Body of a small servo, between two covers; 100,000 a year. Datum: centre of the upper joint, x lengthwise, z up, mm.

Covers measure 23 x 9 at z 0 and 22.8 x 8.8 at z -12.9. The upper has a skirt 0.8 thick and high, and screw bosses 2.7 across. The lower has a wall 0.8 thick and carries a board, 6.9 wide and 0.8 thick, on ledges, with its top at z -14.6. Locate both covers and keep the board down. Screws of 1 mm enter 3.1 from above at (±10.5, ±3.3) and 3.8 from below at ±(10.5, 3.5).

It holds:
- motor, 7 x 12, nose 2.4, x 6.975, face z -3.9
- potentiometer, 6.8 x 3, spigot 3.3, x -6.6, face z -5.15, flat 3.0 toward +x
- bush, 4 x 2, x -6.6, top at z -2.35
- pins: 1.5 at x -1.8, foot z -4.4; 1.0 at x 2.7, foot z -3.8.

Wheels 7.3 across start at z -1.5 and -2.35 on these pins. A stem 2.1 across turns on the bush, with a 110-degree heel of radius 2.0 and a 30-degree lug of 3.5, both toward -x; stop it after 75 degrees each way at 0.47 N m.

Gears must sit above and the motor below, so the piece is a tube with a deck across it, cored from both ends. I injection mould it in PA6-GF30. One mould half forms the pin holes, the bush seat and the motor pilot, which keeps the axes true to each other.

The deck lies 2.5 mm below the joint and is 1.4 mm thick, with more depth under the pins and bush. A low boss carries the first wheel. The boss under the other wheel is cut away on one side, because the first wheel passes close to that pin.

Two posts left standing in the gear well stop the lug. Contact runs from 2.15 to 3.5 mm radius over 3.05 mm of height, so stall gives 166 N / 4.1 mm² = 40 MPa.

A sleeve with a 0.8 mm wall guides the motor, leaving 0.1 mm on diameter for adhesive. A rib keys the potentiometer's flat. Lips 0.7 mm high locate the upper cover inside its skirt.

The part in build123d (millimetres):

```python
"""Middle case."""

import math
from collections import namedtuple
from itertools import accumulate
from build123d import *

LENGTH, WIDTH, CORNER_R, DRAFT = 23, 9, 1, 0.5
BOTTOM_H, MIDDLE_H, TOP_H = 4.8, 12.9, 5.5
WALL = 1.4
BASE_WALL = 0.8
WEB = 0.8
DECK = 1.4
DECK_SINK = 2.5
INSIDE_R = 0.2
SKIRT, LIP_H, LIP_W, LIP_PLAY, LEAD_IN, PEG_PLAY, PEG_TAPER = 0.8, 0.7, 0.8, 0.03, 0.15, 0.05, 8
POST_LIP_L = 2.6
SIDE_LIP_X = 5
TOWER_BORE = 7.2
SCREW_X = 10.5
SCREW_Y = 3.5
SCREW_SINK = 0.6
TOP_SCREW_Y = SCREW_Y - 0.2  # set in, so that glass-filled nylon fills the top cover's corners
SCREW_L = 8
PILOT_D = 0.8
TIP_ROOM = 0.6
BOSS_D = 2.1
TOP_BOSS_D = 2.7
BOSS_CLEAR = 0.2
TOP_SCREWS = [(sx * SCREW_X, sy * TOP_SCREW_Y) for sx in (-1, 1) for sy in (-1, 1)]
BOTTOM_SCREWS = [(s * SCREW_X, s * SCREW_Y) for s in (-1, 1)]
PEGS = [(x, -y) for x, y in BOTTOM_SCREWS]
Teeth = namedtuple("Teeth", "module count shift addendum thinned width")
WHEEL_GAP = 0.35
TIP_CLEAR = 0.15
COLLAR_H = 0.1
EDGE_BREAK = 0.1
MOTOR_PINION = Teeth(0.15, 10, 0.4, 1, 0, 1.5)
WHEELS = {1: Teeth(0.15, 47, -0.4, 1, 0.03, 0.5), 2: Teeth(0.2, 35, -0.35, 1, 0.03, 0.6),
          3: Teeth(0.2, 33, -0.6, 1, 0, 1), 4: Teeth(0.25, 27, -0.35, 0.95, 0.02, 2.1)}
OUTPUT = Teeth(0.3, 22, -0.3, 0.9, 0, 3.5)
PINION_EXTRA = WHEEL_GAP + COLLAR_H  # a pinion spans the gap under the next wheel, and stands proud of it
PINIONS = {1: Teeth(0.2, 10, 0.35, 0.95, 0, WHEELS[2].width + PINION_EXTRA),
           2: Teeth(0.2, 12, 0.6, 0.8, 0.02, WHEELS[3].width + PINION_EXTRA),
           3: Teeth(0.25, 9, 0.35, 0.95, 0, WHEELS[4].width + PINION_EXTRA),
           4: Teeth(0.3, 10, 0.3, 0.95, 0.02, OUTPUT.width + PINION_EXTRA)}
OUTPUT_X = -6.6
IDLER_X = OUTPUT_X + OUTPUT.module * (OUTPUT.count + PINIONS[4].count) / 2
FIRST_X = IDLER_X + WHEELS[4].module * (WHEELS[4].count + PINIONS[3].count) / 2
MOTOR_X = FIRST_X + WHEELS[1].module * (WHEELS[1].count + MOTOR_PINION.count) / 2
GEAR_X = {1: FIRST_X, 2: IDLER_X, 3: FIRST_X, 4: IDLER_X}
IDLER_PIN_D = 1.5
IDLER_PIN_Z = -4.4
FIRST_PIN_D = 1
FIRST_PIN_Z = -3.8
PIN_BOSS_D = 3.1
THRUST_D = 2
THRUST_H = 0.15
CRADLE_REACH = 0.45
IDLER_PRESS, FIRST_PRESS = 0.015, 0.01  # what the nylon bears; the pins are captive between blind holes
*WHEEL_ZS, OUTPUT_Z = accumulate((wheel.width + WHEEL_GAP for wheel in WHEELS.values()), initial=THRUST_H - DECK_SINK)
WHEEL_Z = dict(zip(WHEELS, WHEEL_ZS))
BUSH_OD = 4
BUSH_L = 2
BUSH_PRESS = 0.03
BUSH_Z = WHEEL_Z[1]
HEEL_R = 2
LUG_HALF = 15
STOP_ANGLE = 75
MOTOR_D = 7
MOTOR_Z = -DECK_SINK - DECK
NOSE_D = 2.4
SLEEVE_Z, SLEEVE_X, GLUE_GAP, PILOT_PLAY = -10, 4.1, 0.1, 0.02
POT_D = 6.8
POT_H = 3
POT_FLAT = 3
POT_FLAT_PLAY = 0.03
SPIGOT_D = 3.3
BOARD_W = 6.9
BOARD_T = 0.8
BOARD_Z = 2.3
BOARD_PLAY = 0.2
KEEPER_GAP = 5.2
SLOPE = math.tan(math.radians(DRAFT))
LOWER_SEAM_INSET = MIDDLE_H * SLOPE
POT_Z = BUSH_Z - BUSH_L - WEB
RIB_X = OUTPUT_X + POT_FLAT + POT_FLAT_PLAY + WEB / 2
UPWARD = (Align.CENTER, Align.CENTER, Align.MIN)
DOWNWARD = (Align.CENTER, Align.CENTER, Align.MAX)


def level(z):
    return Plane.XY.offset(z)


def polar(r, degrees):
    return r * math.cos(math.radians(degrees)), r * math.sin(math.radians(degrees))


def tip_d(t):
    return t.module * (t.count + 2 * t.addendum + 2 * t.shift)


def wheel_room_r(n):
    return tip_d(WHEELS[n]) / 2 + TIP_CLEAR


def case_outline(inset=0.0):
    """The plan of the case, drawn in from its size at the upper seam."""
    with BuildSketch(mode=Mode.PRIVATE) as plan:
        RectangleRounded(LENGTH - 2 * inset, WIDTH - 2 * inset, max(CORNER_R - inset, 1.5 * INSIDE_R))
    return plan.sketch


def fan(r, half):
    """A slice of a circle that opens toward -x, by `half` degrees to each side."""
    with BuildSketch(mode=Mode.PRIVATE) as face:
        with BuildLine():
            ThreePointArc(polar(r, 180 - half), polar(r, 180), polar(r, 180 + half))
            Polyline(polar(r, 180 + half), (0, 0), polar(r, 180 - half))
        make_face()
    return face.sketch


def d_face(d, flat):
    """A round with one flat, which looks toward +x at that distance from the centre."""
    with BuildSketch(mode=Mode.PRIVATE) as face:
        Circle(d / 2)
        with Locations((flat, 0)):
            Rectangle(d, d, align=(Align.MIN, Align.CENTER), mode=Mode.SUBTRACT)
    return face.sketch


def motor_room():
    """The hollow of the middle case, open downward."""
    motor_r = (MOTOR_D + GLUE_GAP) / 2
    with BuildPart() as room:
        with BuildSketch(level(-MIDDLE_H)):
            add(case_outline(LOWER_SEAM_INSET + WALL))
            with Locations(*BOTTOM_SCREWS, *PEGS):
                Circle(BOSS_D / 2, mode=Mode.SUBTRACT)
        extrude(amount=MIDDLE_H + MOTOR_Z, taper=DRAFT)
        fillet(room.edges().group_by(Axis.Z)[-1], INSIDE_R)
        with BuildSketch(level(MOTOR_Z)):  # sleeve round the motor
            with Locations((MOTOR_X, 0)):
                Circle(motor_r + WEB)
            with Locations((SLEEVE_X, 0)):
                Rectangle(LENGTH, WIDTH, align=(Align.MIN, Align.CENTER))
        extrude(amount=SLEEVE_Z - MOTOR_Z, taper=DRAFT, mode=Mode.SUBTRACT)
        with BuildSketch(level(MOTOR_Z)):  # the deck thickens under the bush and both pins
            with Locations((RIB_X, 0)):
                Rectangle(LENGTH, WIDTH, align=(Align.MAX, Align.CENTER))
            with Locations((FIRST_X, 0), (IDLER_X, 0)):
                Circle(PIN_BOSS_D / 2)
        extrude(amount=POT_Z - MOTOR_Z, taper=DRAFT, mode=Mode.SUBTRACT)
        with BuildSketch(level(POT_Z)):  # pocket of the potentiometer
            with Locations((OUTPUT_X, 0)):
                Circle((POT_D + GLUE_GAP) / 2)
        extrude(amount=-MIDDLE_H - POT_Z, taper=-DRAFT)
        with BuildSketch(level(MOTOR_Z)):  # rib that keys it
            with Locations((RIB_X, 0)):
                Rectangle(WEB, WIDTH)
        extrude(amount=POT_Z - POT_H - MOTOR_Z, taper=DRAFT, mode=Mode.SUBTRACT)
        with BuildSketch(level(MOTOR_Z)):
            with Locations((MOTOR_X, 0)):
                Circle(motor_r)
        extrude(amount=-MIDDLE_H - MOTOR_Z, taper=-DRAFT)
        fillet(room.faces().group_by(Axis.Z)[-1].sort_by(Axis.X)[-1].edges(), INSIDE_R)
    return room.part


def gear_well():
    """The deck lies below the upper seam. Two posts stand in the well, between the swing of the lug and wheel 2."""
    with BuildPart() as well:
        with BuildSketch():
            add(case_outline(SKIRT + LIP_PLAY + LIP_W))
            with Locations(*TOP_SCREWS):
                Circle(BOSS_D / 2 + BOSS_CLEAR, mode=Mode.SUBTRACT)
            with Locations((IDLER_X, 0)):
                Rectangle(LENGTH, WIDTH, align=(Align.MAX, Align.CENTER), mode=Mode.SUBTRACT)
            for n in (1, 2):
                with Locations((GEAR_X[n], 0)):
                    Circle(wheel_room_r(n))
            with Locations((OUTPUT_X, 0)):
                Circle(HEEL_R + TIP_CLEAR)
                add(fan(TOWER_BORE / 2, STOP_ANGLE + LUG_HALF))
        plan = well.pending_faces[0]
        extrude(amount=-DECK_SINK, taper=DRAFT)
        extrude(plan, LIP_H)
    return well.part


def case_lips():
    """They locate the top cover: at both ends, beside the motor, and on the posts beside the output."""
    with BuildPart() as lips:
        extrude(case_outline(SKIRT + LIP_PLAY), LIP_H)
        chamfer(lips.edges().group_by(Axis.Z)[-1], LEAD_IN)
        with BuildSketch():
            Rectangle(LENGTH, 2 * (TOP_SCREW_Y - TOP_BOSS_D / 2 - BOSS_CLEAR))
            for x, length in ((OUTPUT_X, POST_LIP_L), (SIDE_LIP_X, SCREW_X - TOP_BOSS_D / 2 - BOSS_CLEAR - SIDE_LIP_X)):
                with Locations((x, 0)):
                    Rectangle(length, WIDTH, align=(Align.MIN, Align.CENTER))
        extrude(amount=LIP_H, mode=Mode.INTERSECT)
    return lips.part


room, well, lips = motor_room(), gear_well(), case_lips()
with BuildPart() as case:
    extrude(case_outline(), -MIDDLE_H, taper=DRAFT)
    add(lips)
    add([room, well], mode=Mode.SUBTRACT)
    with BuildSketch(level(-MIDDLE_H)):  # pegs that locate the bottom cover, in the corners without screws
        with Locations(*PEGS):
            Circle(BOSS_D / 2)
        add(case_outline(LOWER_SEAM_INSET + BASE_WALL + PEG_PLAY), mode=Mode.INTERSECT)
    extrude(amount=-LIP_H, taper=PEG_TAPER)
    with BuildSketch(level(MOTOR_Z)):  # the rib runs on down both walls and keeps the board on its ledges
        with Locations((RIB_X, 0)):
            Rectangle(WEB, WIDTH - WALL)
            Rectangle(WEB, KEEPER_GAP, mode=Mode.SUBTRACT)
    extrude(amount=-MIDDLE_H - MOTOR_Z, taper=DRAFT)
    with BuildSketch(level(-MIDDLE_H)):
        with Locations((RIB_X, 0)):
            Rectangle(WEB - 2 * LOWER_SEAM_INSET, BOARD_W)
            Rectangle(WEB, KEEPER_GAP + 2 * LOWER_SEAM_INSET, mode=Mode.SUBTRACT)
    extrude(amount=BOARD_Z + BOARD_T + BOARD_PLAY - BOTTOM_H)
    with Locations((FIRST_X, 0, -DECK_SINK)):  # gear 1 stands on this boss
        Cylinder(THRUST_D / 2, THRUST_H, align=UPWARD)
    with BuildSketch(level(-DECK_SINK)):  # gear 2 stands on this one, which is open toward wheel 1
        with Locations((IDLER_X, 0)):
            add(d_face(PIN_BOSS_D, CRADLE_REACH))
    extrude(amount=WHEEL_Z[2] + DECK_SINK, taper=DRAFT)
    for x, d, mouth, end in ((IDLER_X, IDLER_PIN_D - IDLER_PRESS, WHEEL_Z[2], IDLER_PIN_Z),
                             (FIRST_X, FIRST_PIN_D - FIRST_PRESS, WHEEL_Z[1], FIRST_PIN_Z),
                             (OUTPUT_X, BUSH_OD - BUSH_PRESS, -DECK_SINK, BUSH_Z - BUSH_L)):
        with Locations((x, 0, mouth)):
            Cylinder(d / 2, mouth - end, align=DOWNWARD, mode=Mode.SUBTRACT)
            Cone(d / 2, d / 2 + EDGE_BREAK, LEAD_IN, align=DOWNWARD, mode=Mode.SUBTRACT)
    for x, d, z in ((OUTPUT_X, SPIGOT_D, POT_Z), (MOTOR_X, NOSE_D, MOTOR_Z)):  # pilots of potentiometer and motor
        with Locations((x, 0, z)):
            Cylinder((d + PILOT_PLAY) / 2, -z, align=UPWARD, mode=Mode.SUBTRACT)
            Cone(d / 2 + LEAD_IN, (d + PILOT_PLAY) / 2, LEAD_IN, align=UPWARD, mode=Mode.SUBTRACT)
    with Locations(*TOP_SCREWS):
        Cylinder(PILOT_D / 2, SCREW_L + TIP_ROOM + SCREW_SINK - TOP_H, align=DOWNWARD, mode=Mode.SUBTRACT)
    with Locations(level(-MIDDLE_H)), Locations(*BOTTOM_SCREWS):
        Cylinder(PILOT_D / 2, SCREW_L + TIP_ROOM + SCREW_SINK - BOTTOM_H, align=UPWARD, mode=Mode.SUBTRACT)

result = case.part
```
